- A tow tractor's front cowl, about 22 kg of 3 mm steel, comes off for work on the steering. This part joins one side of it to the cab's front pillar and closes the gap between them.
- Datum: centreline and floor.
- Pillar: 50 mm tube, its flat front face from 505 to 555 out, plumb up to 958 high. Above that it bends back on a 350 mm radius to a lean of 20 degrees, and at 1,106 high it lies 31 mm further back. M6 threads in it at 530 out, 598 and 800 high.
- Cowl: its rear edge stands upright at 500 out, from 433 to 818 high. From there a sloping facet's edge runs inward to 408 out at 1,106 high, the cowl's top.
- Welded to this part: a 3 mm strip on its front, under the screws' heads, from 505 to 555 out and 433 to 818 high; and a 3 mm cap at its top, which carries the cowl's lip back across the pillar.
- Rain, and knocks in the yard.
- 200 a year, one for each side.

The gap lies in one upright plane, that of the pillar's front face, so a flat plate closes it from the front without a bend. It is 3 mm S235 like the cowl, laser-cut and welded to it.

Its outer edge follows the pillar's outer face at 555. The inner edge starts at 492, so 8 mm lie behind the cowl's edge for the weld. Above 818 it slopes inward just behind the facet's edge, to 409 near the top.

Two 6.6 mm holes match the pillar's threads. Both are on the plumb stretch, where the plate lies flat on the tube. With both sides on, four screws carry 22 kg, about 55 N each, and a fitter can take the cowl off from the front.

Above 958 the pillar bends away and the plate stands free. By itself it leaves a wedge open to the side, about 145 mm high and 30 mm wide under the cap, where rain would get in behind the cowl. So a wedge of closed-cell EPDM foam, 20 mm wide and cut a quarter thicker than the gap, is glued to the plate's back along its outer edge, from 958 up to the cap, once the cowl is painted. Against the pillar it is squeezed by a fifth, and it comes off with the cowl. Turned over, the same plate serves the other side.

The model, in build123d:

```python
"""Cowl wing."""

from build123d import *

FRONT = (0, -1, 0)
SIDES = (1, -1)
CLEAR = {3: 3.4, 4: 4.5, 5: 5.5, 6: 6.6, 8: 9, 10: 11, 12: 13.5, 16: 17.5}  # clearance holes


def facing(point, way):
    """A place whose z axis points that way: the seat of a screw's head."""
    return Plane(origin=point, z_dir=way).location


HALF = 500
COWL_T = 3
COWL_FOOT = 433
CREASE = 820
COWL_TOP = 1106
COWL_TOP_HALF = 408
FACET_FOOT = CREASE - 2
HOOP = 50
HOOP_X = 530
PILLAR_Y = -1240
CAB_OUT = HOOP_X + HOOP / 2
COWL_SCREWS = [facing((s * HOOP_X, PILLAR_Y - 2 * COWL_T, z), FRONT) for s in SIDES for z in (598, 800)]


def at_y(y):
    """Its normal points to the front."""
    return Plane.XZ.offset(-y)


def outline(*corners):
    """A face through corners (u, v), or (u, v, radius) where they are round."""
    with BuildSketch() as sketch:
        Polygon(*[corner[:2] for corner in corners], align=None)
        for u, v, radius in (corner for corner in corners if len(corner) == 3):
            fillet(sketch.vertices().sort_by_distance((u, v, 0))[0], radius)
    return sketch.sketch


def pad(plane, sketch, amount, mode=Mode.ADD, both=False):
    extrude(plane * sketch, amount, dir=plane.z_dir, both=both, mode=mode)


def drill(places, d, depth):
    with Locations(*places):
        Hole(d / 2, depth)


with BuildPart() as wing:
    # Above the pillar's bend a foam wedge, glued to the plate's back, closes the side; it is left off
    pad(at_y(PILLAR_Y), outline((HALF - 8, COWL_FOOT), (CAB_OUT, COWL_FOOT, 3), (CAB_OUT, COWL_TOP, 3), (COWL_TOP_HALF + 1, COWL_TOP), (COWL_TOP_HALF + 1, COWL_TOP - 12), (HALF - 8, FACET_FOOT)), COWL_T)
    drill(COWL_SCREWS[:2], CLEAR[6], 2 * COWL_T)

result = wing.part
```
